- Three of these stand a hot, greasy grill on a garden table without sliding or scratching.
- Each must hold the underside of the plastic base 6 mm above the table.
- Neighbour: a spacer moulded on the base, 7.4 mm in diameter and 1.5 mm long, pointing down.
- Through the spacer runs an M4 screw that also holds the grill together. Its washer, 9 mm across and 0.8 mm thick, tightens against the spacer's end. The head is 7.6 mm across and 2.2 mm high, and must not touch the table.
- Worst load: 80 N on one foot, when someone leans on the grill's edge above it.
- The foot must not drop off when the screw is out.
- Outdoors, sun and damp. 300,000 a year.

Grip, and kindness to the table, mean rubber. EPDM stands sun and damp, and a simple round shape can be compression moulded. Fat swells and softens it in time. The grill's body overhangs the feet, so drips fall outside them, but fat that pools on the table must be wiped away.

The existing screw can hold the foot, so it needs no glue. A web at the top, 1.7 mm thick, surrounds the 1.5 mm spacer, and the washer squeezes it by about 0.2 mm before it lands on the spacer. The screw's clamp therefore runs through hard plastic and does not relax with the rubber. The hole is 7.2 mm for a 7.4 mm spacer, so the foot grips by itself when the screw is out.

Below the web a hollow 10 to 11 mm wide takes washer and head. The head ends 1.5 mm above the table. The outside tapers from 20 mm at the top to 17 mm at the bottom, which lets it leave the mould, and the lower edges are rounded by 0.8 mm.

The part in OpenSCAD (millimetres):

```openscad
// Foot. It grips the base's spacer, and the washer squeezes its web.

$fn = 96;

THIN_T = 0.46;
SHELL_Z = 9;
BASE_T = 2.5;
DECK_Z = SHELL_Z - THIN_T;  // the base's top; the foot screws clamp the hood's flange between it and the shell
BASE_Z = DECK_Z - BASE_T;
FOOT_D = 20;
FOOT_WEB = 1.5;
SPACER_D = 7.4;

FILLET_R = 0.8;
WEB_Z = BASE_Z - 1.15 * FOOT_WEB;  // the web's underside
INNER_R = 5.5;                     // the rim's radii at z = 0, before the fillets
OUTER_R = FOOT_D / 2 - 1.5;

// directions in which the sloped walls face
inner_a = 180 + atan2(INNER_R - 5, WEB_Z);
outer_a = 360 - atan2(FOOT_D / 2 - OUTER_R, BASE_Z);

function arc(c, r, a0, a1, n = 24) =
    [for (i = [0:n]) let (a = a0 + (a1 - a0) * i / n) c + r * [cos(a), sin(a)]];

module foot() {
    rotate_extrude()
        polygon(concat(
            arc([INNER_R + FILLET_R * tan((270 - inner_a) / 2), FILLET_R], FILLET_R, inner_a, 270),
            arc([OUTER_R - FILLET_R * tan((outer_a - 270) / 2), FILLET_R], FILLET_R, 270, outer_a),
            [
                [FOOT_D / 2, BASE_Z],
                [0.97 * SPACER_D / 2, BASE_Z],
                [0.97 * SPACER_D / 2, WEB_Z],
                [5, WEB_Z]
            ]
        ));
}

foot();
```
